- Datum: the front face of a robot's elbow housing, on the forearm's roll axis, distances forwards.
- The part joins housing, motor and gearbox, and is the running surface for the forearm's seal.
- Housing: 66 mm bore; M4 threads on an 84 mm circle, every 30° except top and bottom; a 4 mm dowel 39 mm above the axis.
- Motor: 62 mm across, sits behind its mounting face at −7; 42 mm pilot, four M3 threads on a 52 mm circle.
- Coupling between motor and gearbox: 40 mm across.
- Gearbox: 95 mm flange seated at 46.5, twelve M3 screws on an 84 mm circle; its 74 mm body reaches back 25.5 mm.
- Forearm: turns ±185° around the part. Seal for a 92 mm shaft from 1 to 5, lip near 4; then a 96 mm bore. A pointed gauge pin comes from below at 39.
- Loads: 74 N m torque, 150 N m tilting.
- 1,000 a year.

Motor and gearbox must share one axis, so I make their seat a single turned cup, with the gearbox bore and the motor bore cut in one chucking. It is 6061, hard anodised, because the seal's lip rubs on it.

The outside is 95 mm, which leaves 0.5 mm inside the turning forearm. Under the seal it steps down to 92 mm, with a short cone at the rear that opens the lip as the seal is pushed on from behind, before the cup is bolted to the housing. A 65.96 mm spigot centres the cup in the housing and is wide enough for the motor to hang behind it on a 5 mm web.

Ten M4 screws run lengthwise through the wall, which is 10.5 mm thick round the gearbox, between the gearbox's twelve M3 threads. The tilting moment adds roughly 4 × 150 / (10 × 0.084) = 0.7 kN to the most loaded one. Their heads are sunk 6 mm, so the gearbox flange covers them. Friction between the clamped faces takes the torque, and the dowel sets the angle. A V-notch, 1.2 mm deep, meets the gauge pin and marks zero.

The model, in build123d:

```python
"""A4 motor adapter. A4 is the forearm's roll axis: z runs forwards along it, y points up, and the housing's front face lies at z = 117."""

import math
from collections import namedtuple
from functools import cache
from build123d import *

ROUND = 0.55
ELBOW_ROWS = ((-52, -48, 48, -20, 35, 0.95), (-36, -50, 50, -36, 64, 0.92), (-10, -51, 51, -50, 83, 0.88), (28, -51, 51, -50, 90, 0.8), (62, -51, 51, -34, 89, 0.7),
              (92, -52, 52, -20, 87, 0.58), (117, -52, 52, -17, 87, ROUND))
PITCH = {3: 0.5, 4: 0.7, 5: 0.8, 6: 1, 8: 1.25, 16: 1.5}
CLEAR = {3: 3.4, 4: 4.5, 5: 5.5, 6: 6.6, 8: 9, 10: 11}
COUNTERBORE = {3: 6, 4: 8, 5: 9.5, 6: 11, 8: 14}
LEAD_IN = 0.5
PLAY = 0.04
Hollow = namedtuple("Hollow", "size ratio rated average peak od flange pcd m body below out_z in_z bore shaft out_d out_pcd out_n out_m in_d in_pcd in_m teeth grams")
HOLLOW_20 = Hollow(20, 80, 34, 47, 74, 95, 8, 84, 3, 74, 25.5, 19, -31.5, 21, 26, 62, 46, 8, 4, 34, 27.5, 3, 51, 1340)
HOLLOW_SCREWS = 12
Motor = namedtuple("Motor", "watts torque amps rpm holds side corner long brake_d brake_l tail_d tail_l shaft out bore pilot pcd m flange sockets way grams")
MOTOR_4 = Motor(240, 0.45, 1.3, 5100, 0.6, 62, 62, 26, 60, 14, 58, 12, 34, 6.5, 21, 42, 52, 3, 0, ((0, 21, -59), (21, 0, -59)), (0, 0, -1), 750)
SEALS = {1: (130, 150, 8), 2: (112, 124, 6), 3: (88, 100, 6), 4: (92, 99, 4), 5: (60, 68, 4), 6: (40, 54, 4)}  # slim seals, moulded to order
NOTCH_V = 120
NOTCH_DEEP = 1.2
NOTCH_LONG = 4
NOTCH_CUTTER = 8
A4_FACE, A4_SEAT, A4_MOTOR, A4_SPIGOT, A4_TRACK, A4_GAUGE_X = ELBOW_ROWS[-1][0], 163.5, 110, 66, 7, 156


def top(z, x=0, y=0):
    return Plane((x, y, z), x_dir=(1, 0, 0), z_dir=(0, 0, 1))


def bottom(z, x=0, y=0):
    return Plane((x, y, z), x_dir=(1, 0, 0), z_dir=(0, 0, -1))


CENTRE = ((0, 0),)


def polar(r, angle):
    return r * math.cos(math.radians(angle)), r * math.sin(math.radians(angle))


def ring(pcd, n, start=None):
    """A bolt circle; the holes straddle the x axis unless a start is given."""
    return [polar(pcd / 2, (180 / n if start is None else start) + k * 360 / n) for k in range(n)]


def eased(profile, size=0.4):
    """A turned section (radius, z; counter-clockwise) with a lead-in chamfer on every square outside corner."""
    out = []
    for a, b, c in zip([profile[-1], *profile], profile, [*profile[1:], profile[0]]):
        u, v = Vector(b) - Vector(a), Vector(c) - Vector(b)
        if b[0] > 0 and u.normalized().cross(v.normalized()).Z > 0.99 and min(u.length, v.length) > 2.4 * size:
            out += [tuple(p)[:2] for p in (Vector(b) - u.normalized() * size, Vector(b) + v.normalized() * size)]
        else:
            out.append(b)
    return out


def section(profile):
    """The half section of a round piece, ready to revolve about z."""
    return Face(Wire.make_polygon([(r, 0, z) for r, z in profile]))


Seat = namedtuple("Seat", "name plane d depth fit points", defaults=(False, CENTRE))  # round and flat-bottomed; a fit has a lead-in
Pocket = namedtuple("Pocket", "name plane outline depth")
Notch = namedtuple("Notch", "name plane")  # a V along the plane's x, by which an axis is zeroed
Holes = namedtuple("Holes", "name plane points d depth kind through", defaults=("drill", True))  # drill, sink, ream or tap


def tapped(name, plane, points, m, depth, through=False):
    return Holes(name, plane, points, m, depth, "tap", through)


def hole_profile(f):
    r = f.d / 2
    if isinstance(f, Seat):
        mouth = [(r + LEAD_IN, 0), (r, -LEAD_IN)] if f.fit else [(r, 0)]
    elif f.kind == "sink":  # ISO 10642
        head = 1.12 * next(m for m in CLEAR if CLEAR[m] == f.d)
        mouth = [(head, 0), (r, r - head)]
    else:
        mouth = [(r, 0)]
    floor = [(r, -f.depth)]
    if isinstance(f, Holes) and f.kind == "tap" and not f.through:
        floor += [(r - PITCH[f.d] / 2, -f.depth), (r - PITCH[f.d] / 2, -f.depth - 2 * PITCH[f.d])]
    if isinstance(f, Holes) and f.kind == "ream" and not f.through:
        floor += [(r - 0.1, -f.depth), (r - 0.1, -f.depth - 0.6)]
    return [(0, 0), *mouth, *floor, (0, floor[-1][1])]


@cache
def notch_cutter():
    """What a pointed cutter sweeps along a notch."""
    r, half = NOTCH_CUTTER / 2, NOTCH_LONG / 2
    high = r / math.tan(math.radians(NOTCH_V / 2)) - NOTCH_DEEP
    with BuildPart(mode=Mode.PRIVATE) as cutter:
        extrude(Face(Wire.make_polygon([(0, 0, -NOTCH_DEEP), (0, r, high), (0, -r, high)])), amount=half, both=True)
        for s in (-1, 1):
            revolve(Face(Wire.make_polygon([(s * half, 0, -NOTCH_DEEP), (s * half, -s * r, high), (s * half, 0, high)])), Axis((s * half, 0, 0), (0, 0, 1)), 180)
    return cutter.part


def machine(features):
    """Cuts the features from the piece that is being built."""
    cutters = []
    for f in features:
        if isinstance(f, Pocket):
            cutters.append(Solid.extrude(f.plane * f.outline.face(), -f.plane.z_dir * f.depth))
        elif isinstance(f, Notch):
            cutters.append(f.plane.location * notch_cutter())
        else:
            cutters += [f.plane.location * Pos(*p) * Solid.revolve(section(hole_profile(f)), 360, Axis.Z) for p in f.points]
    add(cutters, mode=Mode.SUBTRACT)


A4_SCREWS = [polar(HOLLOW_20.pcd / 2, angle) for angle in range(0, 360, 360 // HOLLOW_SCREWS) if angle % 180 != 90]  # between the reducer's screws
A4_DOWEL = polar(A4_SPIGOT / 2 + 6, 90)
A4_FLOOR, A4_SUNK = A4_SEAT - HOLLOW_20.below - 1, 6
A4_ADAPTER = eased([(MOTOR_4.pilot / 2, A4_MOTOR), ((A4_SPIGOT - PLAY) / 2, A4_MOTOR), ((A4_SPIGOT - PLAY) / 2, A4_FACE), (SEALS[4][0] / 2 - 0.7, A4_FACE), (SEALS[4][0] / 2, A4_FACE + 2),
                    (SEALS[4][0] / 2, A4_FACE + A4_TRACK), (HOLLOW_20.od / 2, A4_FACE + A4_TRACK), (HOLLOW_20.od / 2, A4_SEAT), (HOLLOW_20.body / 2, A4_SEAT), (HOLLOW_20.body / 2, A4_FLOOR),
                    (30, A4_FLOOR), (30, A4_MOTOR + 5), (MOTOR_4.pilot / 2, A4_MOTOR + 5)])
A4_NOTCH = Notch("zeroing notch", Plane((0, -HOLLOW_20.od / 2, A4_GAUGE_X), x_dir=(0, 0, 1), z_dir=(0, -1, 0)))
A4_ADAPTER_HOLES = [Holes("housing screws", top(A4_SEAT), A4_SCREWS, CLEAR[4], A4_SEAT - A4_FACE), Seat("their heads", top(A4_SEAT), COUNTERBORE[4], A4_SUNK, points=A4_SCREWS),
                    tapped("reducer screws", top(A4_SEAT), ring(HOLLOW_20.pcd, HOLLOW_SCREWS), 3, 10), Holes("motor screws", bottom(A4_MOTOR), ring(MOTOR_4.pcd, 4), CLEAR[3], 5),
                    Holes("dowel", bottom(A4_FACE, *A4_DOWEL), CENTRE, 4, 7, "ream", False), A4_NOTCH]

with BuildPart() as adapter:
    revolve(section(A4_ADAPTER))
    machine(A4_ADAPTER_HOLES)

result = adapter.part
```
